This piece joins a toothed track ring to a wheel reducer whose output face lies further out than the track's middle. Measure from that output face, with inboard toward the hull.

The reducer's flange has a 55 mm pilot standing out 12.5 mm, and four M12 threads on a 100 mm circle. Inboard of the face, the flange is 124 mm in diameter, and from 21 mm inboard the fixed case is 130 mm. The ring is wear steel, 19 mm thick with a bore of 156.6 mm. Its outer side must lie 21.2 mm inboard. The track's guide horns sweep round at a radius of 90 mm beside the ring.

Peak torque is 370 Nm, with 3.2 kN of track pull at the ring. Stones and mud pass through. The sprocket must come off with ordinary spanners. Two per robot, 80 a year.

The ring sits inboard of the face that drives it, so the piece becomes a cup that reaches back over the reducer. I turn it from S355 bar in two set-ups. Pilot bore and ring seat are both cut from the inboard side in the same one, which keeps them true to each other. S355 also welds to the ring.

The bore of 140 mm clears the fixed case by 5 mm all round. The ring slides over a 156 mm seat against a 162 mm shoulder, which sets its place across the track. The seat runs 6.8 mm past the ring for the weld. At a radius of 81 mm the drum stays 9 mm inside the guide horns.

The web is 12 mm thick, bored 55 mm for the pilot, with four 13.5 mm holes. At peak each bolt passes 370 / (4 x 0.05) = 1.85 kN, which clamping friction carries. Shear in the 8 mm wall is under 2 MPa.

CAD program (build123d, mm):

```python
"""Sprocket drum. z points outboard along its axis; the reducer's output face is at z = 133."""

import math
from build123d import *

X, Y, Z = Vector(1, 0, 0), Vector(0, 1, 0), Vector(0, 0, 1)  # Z is the drum's axis
CUT = Mode.SUBTRACT
PLATE_13 = 12.7
PLATE_19 = 19.05
CLEAR = {3: 3.4, 4: 4.5, 5: 5.5, 6: 6.6, 8: 9, 10: 11, 12: 13.5, 16: 17.5}
G_1_4 = 13.16
CLEAR[G_1_4] = 14
TRACK_Y = 300
HUB_PCD, HUB_PILOT, HUB_FACE, HUB_WEB = 100, 55, 133, 12
HULL_HALF = 185
DRIVE_Y = HULL_HALF + PLATE_13
RING_SEAT = TRACK_Y - DRIVE_Y + PLATE_19 / 2


def spot(at, way=Z, x=None):
    """A place whose z axis points along way."""
    return Plane(Vector(at), x_dir=x or (Y if abs(Vector(way).X) > 0.9 else X), z_dir=way).location


def circle(d, angles, x=0, y=0):
    """Points on a bolt circle."""
    return [(x + d / 2 * math.cos(math.radians(a)), y + d / 2 * math.sin(math.radians(a))) for a in angles]


def lifted(points, z, about=(0, 0)):
    return [(about[0] + x, about[1] + y, z) for x, y in points]


def outline(plane, corners):
    """A closed sketch through corners (u, v) or (u, v, radius)."""
    points, runs = [Vector(c[0], c[1]) for c in corners], []
    for k, (p, corner) in enumerate(zip(points, corners)):
        if len(corner) == 2:
            runs.append([p])
            continue
        a, b = (points[k - 1] - p).normalized(), (points[(k + 1) % len(points)] - p).normalized()
        half, r = math.radians(a.get_angle(b)) / 2, corner[2]
        runs.append([p + a * (r / math.tan(half)), p + (a + b).normalized() * (r / math.sin(half) - r), p + b * (r / math.tan(half))])
    with BuildSketch(plane) as sketch:
        with BuildLine():
            for k, run in enumerate(runs):
                if (runs[k - 1][-1] - run[0]).length > 1e-6:
                    Line(runs[k - 1][-1], run[0])
                if len(run) == 3:
                    ThreePointArc(*run)
        make_face()
    return sketch.sketch


def chamfered(profile):
    """Radius and z of a turned profile whose corners are (diameter, z) or (diameter, z, chamfer)."""
    points, out = [Vector(c[0] / 2, c[1]) for c in profile], []
    for k, (p, corner) in enumerate(zip(points, profile)):
        out += [p + (q - p).normalized() * corner[2] for q in (points[k - 1], points[(k + 1) % len(points)])] if len(corner) == 3 else [p]
    return [(p.X, p.Y) for p in out]


def spin(profile, mode=Mode.ADD):
    revolve(outline(Plane.XZ, chamfered(profile)), Axis.Z, mode=mode)


def rods(points, way, d, length, mode=Mode.ADD):
    with Locations(*[spot(p, way) for p in points]):
        Cylinder(d / 2, length, align=(Align.CENTER, Align.CENTER, Align.MIN), mode=mode)


def holes(points, way, d, depth):
    rods(points, way, d, depth, CUT)


SPROCKET_DRUM = [(140, 86, 1), (156, 86, 1), (156, RING_SEAT), (162, RING_SEAT), (162, HUB_FACE + HUB_WEB, 5), (HUB_PILOT, HUB_FACE + HUB_WEB, 0.5), (HUB_PILOT, HUB_FACE, 1), (140, HUB_FACE)]
HUB_BOLTS = circle(HUB_PCD, range(0, 360, 90))

with BuildPart() as drum:
    spin(SPROCKET_DRUM)
    holes(lifted(HUB_BOLTS, HUB_FACE), Z, CLEAR[12], HUB_WEB)

result = drum.part
```
